Design the front closure of an electric linear actuator. It guides a polished 20 mm push tube, keeps dust out and holds the end of an inner rod. Datum is the housing tube's front end and axis.

The housing is 50 mm outside and bored to 46.4 mm for 9 mm. It has three 3.4 mm holes, 4 mm behind the datum, at 30°, 150° and 270°. A circuit board 23.2 mm wide and 1.6 mm thick runs to the end of the housing, with its underside 18 mm above the axis. A limit switch under the board ends 8.3 mm behind the datum. The 4 mm rod lies at (14.7, −8.5) and ends 2.4 mm behind the datum.

With the push tube in, a neighbour stands 9 mm in front of the housing. The push tube moves 150 mm at 6.7 mm/s, with under 20 N of side load; the actuator's thrust passes elsewhere. Twenty a year.

Light side load and slow travel on a polished tube suit plain acetal, so the cap is its own bearing and needs no bush. It is turned from rod with a 20.2 mm bore.

An 8 mm spigot of 46.3 mm diameter centres it in the housing and stops 0.3 mm short of the limit switch. A 50 mm rim, 5 mm thick, closes the end and stays within the 9 mm in front. The rim holds a groove of 22.4 mm diameter and 2 mm width for a 1.5 mm O-ring. The ring has 1.2 mm of radial space, so it is squeezed by a fifth and wipes the tube.

A flat is milled on the spigot 18 mm above the axis, and the board lies on it. Three M3 threads in the spigot take the housing's screws. A blind 4.1 mm hole, 6 mm deep, takes the rod and leaves 0.4 mm at its end.

The model, in CadQuery:

```python
"""Front cap. Z = 0 is the spigot's inner end, 8 mm behind the datum; Z points to the front, and Y to the circuit board."""

from math import cos, radians, sin
import cadquery as cq

EDGE = 0.4
FLOAT = 0.1
PITCH = {2.5: 0.45, 3: 0.5, 4: 0.7, 5: 0.8, 6: 1, 8: 1.25, 10: 0.75, 12: 1, 16: 1.5}  # M10, M12 and M16 are fine threads
BARREL_D = 50
SPIGOT_L = 8
BARREL_SCREWS = (30, 150, 270)
BARREL_SEAT = 46.4  # both ends are bored, as the tube's own bore strays by 0.3
SPIGOT_D = BARREL_SEAT - FLOAT
FRONT_CAP_T = 5
SEAL_GROOVE = (22.4, 2)
PUSH_D = 20
CARRIER_ROD_D, CARRIER_ROD_R, CARRIER_ROD_ANGLE, CARRIER_ROD_SEAT = 4, 17, 330, 6
BOARD_Y = 18


def tapped(workplane, size, depth):
    """A blind tapped hole, drilled two and a half pitches deeper than its thread."""
    return (
        workplane.circle(size / 2).extrude(-depth)
        .union(workplane.circle((size - PITCH[size]) / 2).extrude(-(depth + 2.5 * PITCH[size])))
    )


def polar(r, angle):
    return r * cos(radians(angle)), r * sin(radians(angle))


CARRIER_ROD = polar(CARRIER_ROD_R, CARRIER_ROD_ANGLE)

spigot = cq.Workplane("XY").circle(SPIGOT_D / 2).extrude(SPIGOT_L).faces("<Z").edges().chamfer(EDGE)
flange = (
    cq.Workplane("XY", origin=(0, 0, SPIGOT_L))
    .circle(BARREL_D / 2).extrude(FRONT_CAP_T)
    .edges("%CIRCLE").chamfer(EDGE)
)
cap = (
    spigot.union(flange)
    .faces(">Z").workplane(origin=(0, 0, 0)).hole(PUSH_D + 0.2)
    .edges(cq.selectors.RadiusNthSelector(0)).chamfer(EDGE)
)

cap = cap.cut(
    cq.Workplane("XY", origin=(0, 0, SPIGOT_L + FRONT_CAP_T / 2)).cylinder(SEAL_GROOVE[1], SEAL_GROOVE[0] / 2)
)
cap = cap.cut(
    cq.Workplane("XY", origin=(0, BOARD_Y, 0)).box(BARREL_D, BARREL_D, SPIGOT_L, centered=(True, False, False))
)

screw = tapped(cq.Workplane("YZ", origin=(BARREL_SEAT / 2, 0, SPIGOT_L / 2)), 3, 7)
for angle in BARREL_SCREWS:
    cap = cap.cut(screw.rotate((0, 0, 0), (0, 0, 1), angle))

cap = cap.cut(
    cq.Workplane("XY").center(*CARRIER_ROD).circle((CARRIER_ROD_D + FLOAT) / 2).extrude(CARRIER_ROD_SEAT)
)

result = cap
```
